- Screen over the outlet of a clean-air filter, beside open wafers. It keeps boats, elbows and large tools from striking the filter's medium.
- It is fixed on the front of a stainless panel 1.5 thick.
- Panel opening: 934 × 234 mm, centred on the datum. Clear panel round it: at least 30 mm each way.
- The filter's medium lies 2.5 mm behind the panel's front.
- Air passes at 0.44 m/s; at least 80% of the opening must stay free.
- Wiped with alcohol and water; no coating may flake.
- 96 a year.

The grid must be open, flat and weldable to stainless steel, so it is 304, 3 mm thick, cut by laser in one piece. Woven mesh would need a frame, and its crossings hold dirt. At 96 a year a punching tool is not needed.

It measures 950 × 250 mm and laps the opening by 8 mm on every side, which is room for the spot welds.

The field has 37 × 11 cells, each 23.2 × 19.3 mm, with webs of 2 mm between them. That leaves 407 × 23.2 × 19.3 mm² free, or 83% of the opening. The air speeds up only from 0.44 to about 0.53 m/s in the cells. A fingertip can still pass a cell, and the operator must know it.

A thinner grid would not keep an elbow off the medium. Pushed in by 2.5 mm at its middle, an upright web of 1 × 1.5 mm, 234 mm long, bears 0.9 N by bending and 2.8 N by stretching. The three under an elbow would bear about 11 N, perhaps twice that with their neighbours' help; a light lean brings 50 N. So the sheet is 3 mm thick and the webs are 2 mm wide. Even if its ends can turn, such a web bears 8.1 N by bending and 11.3 N by stretching, so three bear 58 N within the 2.5 mm.

CAD program (CadQuery, mm):

```python
"""Filter grid."""

import cadquery as cq

FILTER_FACE, FILTER_BORDER, FILTER_CELLS = (950, 250), 8, (37, 11)

pitch_x, pitch_y = ((size - 2 * FILTER_BORDER) / cells for size, cells in zip(FILTER_FACE, FILTER_CELLS))

# A plate with a rectangular opening at each spot. Its thickness and webs keep an elbow off the medium.
result = (
    cq.Workplane("XY")
    .rect(*FILTER_FACE)
    .rarray(pitch_x, pitch_y, *FILTER_CELLS)
    .rect(pitch_x - 2, pitch_y - 2)
    .extrude(3)
)
```
